Design the front half of the floor of a small drive box that swings outdoors under a rope; three a year. Measure from the middle of its rear edge on the outer face, x along the box, y to the rear, z up: the rear half meets it at y = 0 with M3 threads at x = 0, ±39 and ±78, z = 5.5; end walls stand at x = ±89 with screw holes at y = −32, z = 5.5; a 2 mm cover closes y = −70, with screw holes at x = ±85.5, z = 5.5, and edge notches 10.6 wide and 1.75 deep at x = ±65. A camera payload pulling 10 N in a swing hangs on M4 screws at x = −9 and 16, y = −31 and −63, a battery tray stands on posts at x = −58 and −18, y = −34.5 and −54.5, its lead guard crosses the rear edge from x = −88 to 2 with its underside at z = 8, open within 5.5 mm of the screws at x = −39 and 0 and everywhere beyond x = −72.5, and leads must cross the rear edge under a drum 49.4 mm across that turns about z = 34.5.

The floor carries little, so it should be light, yet it needs thread depth at three edges. I mill it from 6061-T6 plate: a 1.5 mm skin, with full 9 mm height only where screws go.

A 6 mm rib runs along the seam with five clearance holes. At 9 mm it stays 0.8 mm below the drum. Between the screws it drops to 4 mm over lengths of 29 mm. The leads cross in the two lows between x = −73 and −5, with 4 mm of height under the tray's guard, which keeps them off the drum; the two lows beyond x = 2 have no guard, so no lead may cross there.

Four bosses, 7 × 8 mm, stand near the ends. The front pair takes the cover's screws and the rear pair the end walls'. Two tabs reach 2 mm forward into the cover's notches and keep its long edge from shifting between the screws. Their roots are rounded at 2.2 mm, which still leaves 0.2 mm a side in the notch.

The skin is too thin for threads, so the payload gets 5.4 mm seats for clinch nuts and the tray 4.2 mm seats for clinched standoffs.

The model, in FreeCAD:

```python
"""Front floor."""

import math

import FreeCAD as App
import Part
from FreeCAD import Vector

CLEAR = {3: 3.4, 4: 4.5, 6: 6.6}
BOX_X = 95
BOX_Y = 70
END_T, COVER_T = 6, 2
DECK_X = BOX_X - END_T
DECK_T = 9
SKIN = 1.5
RIB = 6
BOSS_L = 7
BOSS_W = 8
SCALLOP_L = 29
SCALLOP_Z = 4
SCREW_H = 5.5
SEAM_XS = [39 * k for k in range(-2, 3)]
SCALLOP_XS = [(a + b) / 2 for a, b in zip(SEAM_XS, SEAM_XS[1:])]
TAB_X = 65
TAB_ROOT = 8
TAB_TIP = 5
TAB_R = 2.2
COVER_X = DECK_X - BOSS_L / 2
FRONT_SCREW_Y = -32
STANDOFF_D = 4.2
PACK_AT = (-38, -44.5)
PACK_PITCH = (40, 20)
PAYLOAD_HOLES, CLINCH_D = [(x, y) for x in (-9, 16) for y in (-63, -31)], 5.4  # payload face: four M4 on 25 x 32


def corners(size, centre=(0, 0)):
    return [(centre[0] + i * size[0] / 2, centre[1] + j * size[1] / 2) for i in (-1, 1) for j in (-1, 1)]


def rounded(*points):
    """A closed outline through (x, y) or (x, y, corner radius)."""
    places = [Vector(p[0], p[1], 0) for p in points]
    edges = []
    starts, ends = [], []
    arcs = []
    for i, p in enumerate(places):
        if len(points[i]) == 2:
            starts.append(p)
            ends.append(p)
            arcs.append(None)
            continue
        r = points[i][2]
        u = (places[i - 1] - p).normalize()
        v = (places[(i + 1) % len(places)] - p).normalize()
        half = u.getAngle(v) / 2
        start = p + u * (r / math.tan(half))
        end = p + v * (r / math.tan(half))
        middle = p + (u + v).normalize() * (r / math.sin(half) - r)
        starts.append(start)
        ends.append(end)
        arcs.append(Part.Arc(start, middle, end).toShape())
    for i, arc in enumerate(arcs):
        if arc:
            edges.append(arc)
        edges.append(Part.LineSegment(ends[i], starts[(i + 1) % len(starts)]).toShape())
    return Part.Face(Part.Wire(edges))


def holes(places, diameter, depth):
    """Cylinders to cut, one for each (point, direction)."""
    return [Part.makeCylinder(diameter / 2, depth, point, direction) for point, direction in places]


PACK_HOLES = corners(PACK_PITCH, PACK_AT)
FRONT_BOSSES = [(x, y) for x in (-COVER_X, COVER_X) for y in (BOSS_W / 2 - BOX_Y, FRONT_SCREW_Y)]
COVER_THREADS = [(Vector(x, -BOX_Y, SCREW_H), Vector(0, 1, 0)) for x in (-COVER_X, COVER_X)]


def seam_holes(side):
    return [(Vector(x, 0, SCREW_H), Vector(0, -side, 0)) for x in SEAM_XS]


def end_threads(y):
    return [(Vector(side * DECK_X, y, SCREW_H), Vector(-side, 0, 0)) for side in (-1, 1)]


def front_deck_outline():
    tabs = [p for x in (-TAB_X, TAB_X) for p in ((x - TAB_ROOT / 2, -BOX_Y, TAB_R), (x - TAB_TIP / 2, -BOX_Y - COVER_T), (x + TAB_TIP / 2, -BOX_Y - COVER_T), (x + TAB_ROOT / 2, -BOX_Y, TAB_R))]
    return rounded((-DECK_X, -BOX_Y), *tabs, (DECK_X, -BOX_Y), (DECK_X, 0), (-DECK_X, 0))


def scallops():  # they are the leads' ways under the drive
    return [Part.makeBox(SCALLOP_L, 2 * RIB, DECK_T, Vector(x - SCALLOP_L / 2, -RIB, SCALLOP_Z)) for x in SCALLOP_XS]


floor = True

deck = front_deck_outline().extrude(Vector(0, 0, SKIN))

# seam rib and screw bosses
rib = Part.makeBox(2 * DECK_X, RIB, DECK_T, Vector(-DECK_X, -RIB, 0))
bosses = [Part.makeBox(BOSS_L, BOSS_W, DECK_T, Vector(x - BOSS_L / 2, y - BOSS_W / 2, 0)) for x, y in FRONT_BOSSES]
deck = deck.multiFuse([rib] + bosses).removeSplitter()

cuts = scallops()
cuts += holes(seam_holes(1), CLEAR[3], RIB)
cuts += holes(COVER_THREADS, 3, BOSS_W)
cuts += holes(end_threads(FRONT_SCREW_Y), 3, BOSS_L)
if floor:  # seats of the clinch nuts and standoffs
    up = Vector(0, 0, 1)
    cuts += holes([(Vector(x, y, 0), up) for x, y in PAYLOAD_HOLES], CLINCH_D, DECK_T)
    cuts += holes([(Vector(x, y, 0), up) for x, y in PACK_HOLES], STANDOFF_D, DECK_T)
for tool in cuts:
    deck = deck.cut(tool)

result = deck.removeSplitter()
Part.show(result)
```
